We need the upper housing of a pool robot's turning head. It keeps motor, battery and board dry at 1.5 m depth and serves as the carrying grip. Datum: the pump's axis and the joint with the pump below, 158 mm across, with four 2.9 mm screws at 71.8 mm radius. A base enters from below with a 2.5 mm O-ring; its sealing bore is 43 x 161 mm and starts 2.4 mm up. Four more 2.9 mm screws, at (±29.4, -69) and (±29.4, 64), hold the base. The battery stands 68 mm tall, 37.6 mm wide.

On top, a plate rests on four screw bosses at (±21.4, -32.7), 123.5 mm up, and (±11.3, 24.6), 116.5 mm up; a cord can jerk it with 200 N. Two water electrodes sit at (±14, -53.5), 103 mm up, and two charge pins at (±4, 50), 98 mm up, each with a 2.5 x 1.2 mm O-ring. A cap plugs the charge port. Under the plate a switch disc with a lever turns through 78 degrees on a post at (0, -21), 118.2 mm up, and its sprung leaf clicks at each end. A lens, glued into an 11 x 5 mm recess at (0, -83), 10.5 mm up, covers the warning lamp. Each 100 ml of trapped air costs 115 g of ballast. Sun, chlorine; 30,000 a year.

Hands need a wide tower, but trapped air has to be kept small. So two bulkheads, 2.3 mm thick at the foot and 3.3 mm halfway up, fence off a dry strip 43 mm wide at its foot, and the flanks outside them flood through holes in the brim and slots under the top plate. At 0.15 bar a bulkhead of about 130 x 110 mm bows by about 0.5 mm and sees at most 13 MPa; beside the battery there is 2 mm of room.

The outer skin is 2.6 mm of ASA, for the sun. Scoops under a brow on each side give the fingers a hold. The sealing bore opens by 0.9 mm over 2.5 mm, so the O-ring slides in without being cut.

Each contact has a gland 4.45 mm across over a 1.98 mm hole that grips its pin. Bosses under the top plate and in the brim take the screws. The shell is moulded with its cores drawn downward; slides form the scoops.

The model, in build123d:

```python
"""Turret shell. The pump's axis is z, and the nose lies toward -y. The joint with the pump is at z = 158, so heights here are 158 mm more than those above the joint."""

import functools
import math
from build123d import *

WALL = 2.4
DRAFT = 0.75
PILOT_D = 2.3
BOSS_D = 6.2
DRAG_FACE_D = 13.4
STEM_D = 8
RIM_Z, RIM_R, RIM_SKIRT, BRIM_BLEND_R = 158, 79, 2, 2
SPOUT = [(25, -91.5, 2), (43, -60.5, 0)]
TAIL = [(36, 68, 0), (19.5, 82.5, 2), (0, 84.3, 90)]
RIM = [(-5, RIM_Z, 0), (RIM_R, RIM_Z, 0), (RIM_R - 0.2, 167, 1), (56, 175.5, 0), (-5, 175.5, 0)]
RIM_VENT_D, RIM_VENT = 2.6, (65.6, 30.6)
RIM_NOTCH_D = 3.2
LEDGE_Z, TOWER_WALL, TOWER_Z = 168.5, 2.6, 168
TOWER = {  # height: corners at the nose, cheek, flank and tail
    TOWER_Z: [(22, -87.5, 5), (65, -16, 55), (62, 36, 52), (18, 78, 8)],
    179: [(21.2, -83.2, 4.5), (60, -18, 49), (55.6, 29.4, 62), (17.4, 77, 6)],
    190: [(20.5, -79, 4), (57, -20, 43), (53, 25, 70), (16.5, 76, 5)],
    212: [(20, -71.5, 4), (52, -24, 30), (48, 17, 85), (17, 73.5, 4)],
    234: [(20, -66, 4), (47, -28, 19), (42.5, 12, 100), (17, 70.5, 4)],
    256: [(20, -62.5, 4), (43.5, -32, 10), (39, 9, 115), (16.5, 67, 4)],
    278: [(19.5, -61, 4), (41, -35, 5), (36, 7, 130), (16, 62, 4)],
}
ROOF, ROOF_EDGE_R = (-45, 275.5, 205), 1.5  # crest y, crest z, radius
GRIP = {224: [(52, -28, 6), (70, -30, 0), (70, 10, 0), (50, 4, 6)],
        246: [(39, -33, 6), (70, -40, 0), (70, 38, 0), (34, 26, 12)],
        280: [(31.5, -35, 6), (70, -42, 0), (70, 56, 0), (25, 40, 12)]}
BROW, BROW_RISE = 4.4, 2
GUTTER, GUTTER_DEPTH = [(32.4, -32, 1), (38, -31, 1), (34, 7, 110), (22.8, 39, 0.3), (21.6, 38.6, 0.3), (29, 5, 110)], 1.6
BRIDGE = (29, 76)  # the cone that slopes down to the nose: its centre y, its radius at the crest
NICHE = {LEDGE_Z: (12, -73), 240: (14.2, -66)}  # height: half width, back wall
WINDOW_Y, WINDOW_SIZE, WINDOW_PLUG = -83, (11, 5, 1.2), (9, 2.6)
PROBE_POCKET, PROBE_FLOOR = [(1.2, -60, 0.8), (17.3, -60, 1), (27, -46.7, 1), (14, -50, 80), (1.2, -51.2, 0.8)], 256
PROBE_AT, PROBE_BOSS_D, PROBE_Z = (14, -53.5), 10, 261
CONTACT_COLLAR = (2.6, 2.4)
CONTACT_GLAND = (4.45, 2.5)
CONTACT_HOLE_D, CONTACT_LEAD = 1.98, (0.3, 0.8)
PORT_Y = 41.4
PORT_AT = (4, 50)
PORT_Z = 256
PORT_LAND = 1.3
KEY_SLOT = (2.2, 66.3, 232)  # half width, back wall, floor
TAIL_SLIT = (1.5, 1.3, 61.8, 257)  # off centre, width, back wall, floor
LID = (-25, 288.5, 175)  # crest y, crest z, radius
LID_THICK = 3
PLINTH = [(31.3, -40.5, 3), (27.3, 6, 130), (11.3, 63.5, 5)]
PLATE_SCREWS = {(21.4, -32.7): 283.5, (11.3, 24.6): 276.5}  # place: height of the head's seat
PLATE_SEAT = 2
CAP = [(15.2, 42.5, 3), (9.8, 60, 4)]
SWITCH_Y = -21
SWITCH_Z = 276.2
SWITCH_POST_Z = 284.4
SWITCH_THROW = 78
LEVER = (18, 27.5, 3.4)
DETENT_AT = (15, -9.2)
DETENT_NOSE = 0.9
DETENT_LIFT = 0.6
CHAMBER, BULKHEAD, CHAMBER_DRAFT = [(21.5, -86.7, 11), (21.5, 74.4, 14)], 2.3, 0.52
NOSE_LAND, FLANK_VENT, LEDGE_WALL = (-17, 17, -95, -80), (25.1, 27.4, -31, -21), 2.1
GLAND = (1.95, 1.6, 3.2)
GLAND_LEAD = (0.9, 2.5)
BASE_THICK = 2.4
RIM_SCREW_R = 71.8
BASE_SCREWS = [(29.4, -69), (29.4, 64)]
PUMP_SCREWS = (-45, 44)
CRADLE_FLOOR = 2
BASE_TOP = RIM_Z + BASE_THICK
MOTOR_Z = BASE_TOP + GLAND[1] + GLAND[2]
PACK_Z = MOTOR_Z + CRADLE_FLOOR
PACK_Y, PACK_SIZE = -40.5, (37.6, 19, 68)  # two 18650 cells side by side in a sleeve; ahead of the motor, they trim the turret
PAD_SIZE, PAD_SQUEEZE = (20, 12, 4), 1.2
LEAD_CLIP = (17.4, 19.1, -14, -8, 263)  # a fin beside each bulkhead keeps an electrode's lead under the roof


def tan(degrees):
    return math.tan(math.radians(degrees))


def polar(r, degrees):
    return r * math.cos(math.radians(degrees)), r * math.sin(math.radians(degrees))


def mirrored(half):
    """The whole outline from its right half."""
    return half + [(-u, v, r) for u, v, r in reversed(half) if u]


def box(u0, u1, v0, v1, r=0):
    return [(u0, v0, r), (u1, v0, r), (u1, v1, r), (u0, v1, r)]


def pad(width, length, r=0, at=(0, 0)):
    return box(at[0] - width / 2, at[0] + width / 2, at[1] - length / 2, at[1] + length / 2, r)


def inset(outline, by):
    """The outline with every side moved inward; by is one distance, or one for the side after each corner."""
    by = by if isinstance(by, list) else [by] * len(outline)
    corners = [Vector(u, v) for u, v, _ in outline]
    turn = math.copysign(1, sum(corners[k - 1].cross(c).Z for k, c in enumerate(corners)))
    moved = []
    for k, (_, _, r) in enumerate(outline):
        a, b = (corners[k] - corners[k - 1]).normalized(), (corners[(k + 1) % len(corners)] - corners[k]).normalized()
        sine = turn * a.cross(b).Z
        corner = corners[k] + (b * by[k - 1] - a * by[k]) / sine
        moved.append((corner.X, corner.Y, r and max(r - math.copysign(1, sine) * (by[k - 1] + by[k]) / 2, 0.3)))
    return moved


def sketch(outline, height=0, plane=Plane.XY):
    """The face inside an outline."""
    corners = [plane.from_local_coords((u, v, height)) for u, v, _ in outline]
    bends = []
    for k, (_, _, r) in enumerate(outline):
        at = corners[k]
        back, on = (corners[k - 1] - at).normalized(), (corners[(k + 1) % len(corners)] - at).normalized()
        half = math.radians(back.get_angle(on)) / 2
        run = r / math.tan(half)
        bends.append((at + back * run, at + (back + on).normalized() * (r / math.sin(half) - r) if r else at, at + on * run))
    edges = []
    for k, bend in enumerate(bends):
        edges += [Edge.make_line(bends[k - 1][2], bend[0])] + ([Edge.make_three_point_arc(*bend)] if outline[k][2] else [])
    return Face(Wire(edges))


def lofted(levels, plane=Plane.XY, ruled=True):
    """A solid through (height, outline) pairs."""
    return Solid.make_loft([sketch(outline, height, plane).outer_wire() for height, outline in levels], ruled)


def prism(outline, start, end, draft=DRAFT, plane=Plane.XY):
    """An extrusion from start to end that narrows by its draft."""
    if not draft:
        return Solid.extrude(sketch(outline, start, plane), plane.z_dir * (end - start))
    return lofted([(start, outline), (end, inset(outline, abs(end - start) * tan(draft)))], plane)


def peg(d, start, end, at=(0, 0), draft=DRAFT, plane=Plane.XY):
    """A round boss or core pin, d across at its start."""
    foot = Plane(plane.from_local_coords((*at, start)), z_dir=plane.z_dir * math.copysign(1, end - start))
    length = abs(end - start)
    return Solid.make_cone(d / 2, d / 2 - length * tan(draft), length, foot) if draft else Solid.make_cylinder(d / 2, length, foot)


def bore(d, start, end, at=(0, 0), lead=0.4, plane=Plane.XY, draft=0):
    """A pilot hole or seat, with a lead-in chamfer at its start."""
    mouth = start + math.copysign(lead, end - start)
    return peg(d, mouth, end, at, draft, plane) + peg(d + 2 * lead, start, mouth, at, 45, plane)


def turned(outline, axis=Axis.Z):
    """An outline of (radius, place along the axis), revolved."""
    across_it = Vector(0, 1, 0) if axis == Axis.X else Vector(1, 0, 0)
    return Solid.revolve(sketch(outline, 0, Plane(axis.position, across_it, across_it.cross(axis.direction))), 360, axis)


def barrel(roof, less=0):
    """All that lies under a roof which is curved from front to back, or so much lower."""
    y, top, radius = roof
    return Solid.make_cylinder(radius - less, 200, Plane((-100, y, top - radius), x_dir=(0, 0, -1), z_dir=(1, 0, 0)))


def height_of(roof, y, less=0):
    crest, top, radius = roof
    return top - radius + math.sqrt((radius - less) ** 2 - (y - crest) ** 2)


def both(*shapes):
    """The shapes, and their mirror images on the left side."""
    return [s for shape in shapes for s in (shape, shape.mirror(Plane.YZ))]


def each_side(places):
    return [(side * x, y) for x, y in places for side in (1, -1)]


def cut(*tools):
    add(tools, mode=Mode.SUBTRACT)


def keep(tool):
    add(tool, mode=Mode.INTERSECT)


def creases(part, above):
    """The edges over this height at which the skin bends sharply."""
    sides = {}
    for face in part.faces():
        for edge in face.edges():
            sides.setdefault(edge, []).append(face.normal_at(edge @ 0.5))
    return [edge for edge, normals in sides.items() if (edge @ 0.5).Z > above and normals[0].get_angle(normals[-1]) > 12]


def meeting(part, skin, *others, above):
    """The creases along which the skin meets one of the other solids."""
    def on(solid, edge):
        return solid.shell().distance_to(edge @ 0.5) < 0.01
    return [edge for edge in creases(part, above) if any(on(other, edge) for other in others) and on(skin, edge)]


ALONG_Y = Plane((0, 0, 0), (-1, 0, 0), (0, 1, 0))  # u is -x, v is z


def rim_places(angles):
    return each_side([polar(RIM_SCREW_R, a) for a in angles])


def radial(angle):
    """The upright plane that looks outward at this angle."""
    return Plane((0, 0, 0), (*polar(1, angle + 90), 0), (*polar(1, angle), 0))


SEAL_BORE = mirrored(CHAMBER)


def grips(grow=0):
    """The finger scoops under the brows."""
    return both(lofted([(z, inset(o, -grow)) for z, o in GRIP.items()], ruled=False))


def niche(grow=0):
    """The tall recess in the nose."""
    return lofted([(z - min(grow, LEDGE_WALL) * (z == LEDGE_Z), box(-half - grow, half + grow, -110, back + grow, 1.5 + grow)) for z, (half, back) in NICHE.items()])


@functools.cache
def tower(wall=0):
    """The tower's skin or, with a wall, the room in it."""
    centre, radius = BRIDGE
    with BuildPart() as skin:
        add(lofted([(z, inset(mirrored(o), wall)) for z, o in TOWER.items()], ruled=False))
        keep(barrel(ROOF, wall))
        keep(peg(2 * (radius + ROOF[1] - RIM_Z - wall * math.sqrt(2)), RIM_Z, ROOF[1] + 5, (0, centre), 45))
        if not wall:
            fillet(creases(skin.part, TOWER_Z + 1), ROOF_EDGE_R)
    return skin.part


@functools.cache
def rim(wall=0):
    """The shell's brim or, with a wall, the flooded room under it."""
    side = RIM_SKIRT * bool(wall)
    profile = [(max(r, 0), z, c) for r, z, c in inset(RIM, [0, side, wall, wall, 0])]
    return turned(profile).fuse(*(prism(inset(mirrored(o), side), RIM_Z, LEDGE_Z - wall, 1.3) for o in (SPOUT, TAIL)))


def under_brows(less):
    """All that lies under the brows, whose undersides rise toward their edges."""
    y, top, radius = ROOF
    return Solid.make_cone(radius - less - 30 * tan(BROW_RISE), radius - less + 50 * tan(BROW_RISE), 80, Plane((0, y, top - radius), x_dir=(0, 0, -1), z_dir=(1, 0, 0)))


def plinth():
    """The fence that carries top plate and cap; the ends of its gap stop the switch lever."""
    top = LID[1] - LID_THICK
    corner = LEVER[2] / 2 / math.sin(math.radians(SWITCH_THROW / 2))
    gap = [(0, SWITCH_Y + corner, 0), (-30 * tan(SWITCH_THROW / 2), SWITCH_Y + corner - 30, 0), (30 * tan(SWITCH_THROW / 2), SWITCH_Y + corner - 30, 0)]
    with BuildPart() as fence:
        add(prism(mirrored(PLINTH), top, 236, -0.6))
        cut(prism(inset(mirrored(PLINTH), WALL - 0.3), top, 236, 0.6) - prism(box(-40, 40, PORT_Y, 80), top, 236, -0.6))
        cut(prism(inset(mirrored(CAP), PORT_LAND), 275, 236, 0.6))
        cut(prism(gap, SWITCH_Z - 1, top + 1, -0.6), prism(inset(gap, 0.01), SWITCH_Z - 1, 260))
        keep(barrel(LID, LID_THICK))
        cut(barrel(ROOF, TOWER_WALL / 2))
        off, width, back, floor = TAIL_SLIT
        cut(*both(prism(box(off - width / 2, off + width / 2, back, 70), floor, top, -0.6)))
    return fence.part


PLATE_PLACES = [(at, seat) for place, seat in PLATE_SCREWS.items() for at in each_side([place])]
CONTACTS = [(at, z) for place, z in ((PROBE_AT, PROBE_Z), (PORT_AT, PORT_Z)) for at in each_side([place])]
PACK_TOP = PACK_Z + PACK_SIZE[2]


def chamber(grow=0):
    """The room between the bulkheads or, grown, the bulkheads with it."""
    return prism(inset(SEAL_BORE, -grow), BASE_TOP, ROOF[1] + 1, -CHAMBER_DRAFT if grow else CHAMBER_DRAFT)


def flank_vents():
    return both(prism(box(*FLANK_VENT, 1), 268, ROOF[1] + 0.5, 0))


def detent_tooth(turn, tip, base):
    """A radial tooth with flanks of 45 degrees, this far round from the nose of the switch's leaf, about the switch's axis."""
    plane = radial(math.degrees(math.atan2(DETENT_AT[1], DETENT_AT[0])) + turn)
    r, high = math.hypot(*DETENT_AT), abs(tip - base)
    return prism(mirrored([(high + 0.15, base, 0), (0.15, tip, 0)]), r - 1.1, r + 1.1, 0, plane)


slot_half, slot_y, slot_z = KEY_SLOT
key_slot = box(-slot_half, slot_half, slot_y, 80, 0.6)
probes, pins = each_side([PROBE_AT]), each_side([PORT_AT])
window, plug = pad(*WINDOW_SIZE[:2], 1.2, (0, WINDOW_Y)), pad(*WINDOW_PLUG, 0.6, (0, WINDOW_Y))
(flare, ramp), (gland_d, gland), (mouth, lead) = GLAND_LEAD, CONTACT_GLAND, CONTACT_LEAD
with BuildPart() as hollow:
    add(tower(TOWER_WALL))
    cut(*grips(TOWER_WALL))
    cut(prism(inset(mirrored([(20, -66, 0), (*PROBE_POCKET[2][:2], 0), (0, -52.4, 80)]), -TOWER_WALL), PROBE_FLOOR - TOWER_WALL, ROOF[1] + 1, -DRAFT))
with BuildPart() as dry:
    add([hollow.part, prism(pad(60, 200), BASE_TOP, TOWER_Z, 0)])
    keep(chamber())
    cut(niche(TOWER_WALL), prism(inset(key_slot, -WALL), slot_z - WALL, 255, -DRAFT))
    # Ribs that hold the pack down, clips for the leads, and backing for screws
    cut(*(prism(pad(1.6, PAD_SIZE[1] - 2, at=(x, PACK_Y)), PACK_TOP + PAD_SIZE[2] - PAD_SQUEEZE, ROOF[1], -0.6) for x in (-7, 0, 7)))
    cut(*both(prism(box(*LEAD_CLIP[:4]), LEAD_CLIP[4], ROOF[1], -0.6)))
    cut(*(peg(BOSS_D, 271, ROOF[1], at, -DRAFT) for at, _ in PLATE_PLACES if at[1] < 0))
with BuildPart() as wet:
    add([hollow.part, rim(WALL), prism(inset(mirrored(TOWER[TOWER_Z]), TOWER_WALL), TOWER_Z, BASE_TOP + 1, -0.6)])
    cut(chamber(BULKHEAD), prism(box(*NOSE_LAND), BASE_TOP, TOWER_Z, -0.6))
    cut(*(peg(BOSS_D, BASE_TOP, 200, at, -DRAFT) for at in each_side(BASE_SCREWS)), *(peg(BOSS_D, RIM_Z, 180, at, -DRAFT) for at in rim_places(PUMP_SCREWS)))
with BuildPart() as shell:
    add([tower(), rim()])
    fillet(meeting(shell.part, tower(), rim(), above=TOWER_Z + 0.2), BRIM_BLEND_R)
    cut(*both(grips()[0] & under_brows(BROW)))
    cut(*both(prism(GUTTER, 255, ROOF[1] + 1, -DRAFT) - barrel(ROOF, GUTTER_DEPTH)))
    add(plinth())
    cut(niche(), prism(key_slot, slot_z, 255, -DRAFT), *both(prism(PROBE_POCKET, PROBE_FLOOR, ROOF[1] + 1, -DRAFT)))
    cut(wet.part)
    cut(dry.part, *flank_vents())
    # The O-ring's lead-in
    cut(lofted([(BASE_TOP, inset(SEAL_BORE, -flare)), (BASE_TOP + ramp + 0.3, inset(SEAL_BORE, 0.3 * flare / ramp))]))
    add([peg(PROBE_BOSS_D, PROBE_FLOOR - 1, PROBE_Z, at) for at in probes])
    add(prism(pad(2 * PORT_AT[0] + gland_d + 4, gland_d + 4, 4, (0, PORT_AT[1])), PORT_Z, 245, -DRAFT) - barrel(ROOF, 1.3))
    add([peg(BOSS_D, seat - PLATE_SEAT, 255, at, -DRAFT) - barrel(ROOF, 1.3) for at, seat in PLATE_PLACES])
    add([peg(DRAG_FACE_D - 1.4, SWITCH_Z, ROOF[1] - 2.6, (0, SWITCH_Y), 0), peg(STEM_D, SWITCH_Z, SWITCH_POST_Z, (0, SWITCH_Y), 0.6)])
    # The leaf's nose sits behind one of these teeth at each end of the switch's throw
    beside = math.degrees((DETENT_LIFT + 0.4) / math.hypot(*DETENT_AT))
    add([detent_tooth(turn, SWITCH_Z - DETENT_NOSE + DETENT_LIFT, 272).moved(Pos(0, SWITCH_Y)) - barrel(ROOF, 1.3) for turn in (beside, SWITCH_THROW - beside)])
    cut(peg(STEM_D - 4, SWITCH_POST_Z, ROOF[1] - 1.2, (0, SWITCH_Y)))
    cut(*(bore(PILOT_D, seat - PLATE_SEAT, min(seat - 10.2, height_of(ROOF, at[1])), at) for at, seat in PLATE_PLACES))
    cut(*(bore(PILOT_D, BASE_TOP, 167.6, at) for at in each_side(BASE_SCREWS)), *(bore(PILOT_D, RIM_Z, 167.6, at) for at in rim_places(PUMP_SCREWS)))
    cut(*(peg(5.4, PROBE_FLOOR - TOWER_WALL, PROBE_Z - 6.4, at) for at in probes))
    for at, z in CONTACTS:
        cut(turned([(0, 0, 0), (gland_d / 2 + mouth, 0, 0), (gland_d / 2, -lead, 0), (gland_d / 2, -gland, 0), (CONTACT_COLLAR[0] / 2 + 0.1, -gland, 0),
                    (CONTACT_HOLE_D / 2, -gland - 0.7, 0), (CONTACT_HOLE_D / 2, -10, 0), (0, -10, 0)]).moved(Pos(*at, z)))
    cut(prism(window, LEDGE_Z - WINDOW_SIZE[2], LEDGE_Z + 1, 0), prism(plug, LEDGE_Z - TOWER_WALL, LEDGE_Z, 0))
    cut(*(peg(RIM_VENT_D, 164, 175, at, 0) for at in each_side([RIM_VENT, (RIM_VENT[0], -RIM_VENT[1])])))
    cut(*both(*(peg(RIM_NOTCH_D, RIM_R - 3, RIM_R + 1, (0, RIM_Z), 0, radial(a)) for a in (-24, 25)),
              peg(RIM_NOTCH_D, 88.5, 93, (12, RIM_Z), 0, Plane.XZ), peg(RIM_NOTCH_D, 80, 86, (9, RIM_Z), 0, ALONG_Y)))

result = shell.part
```
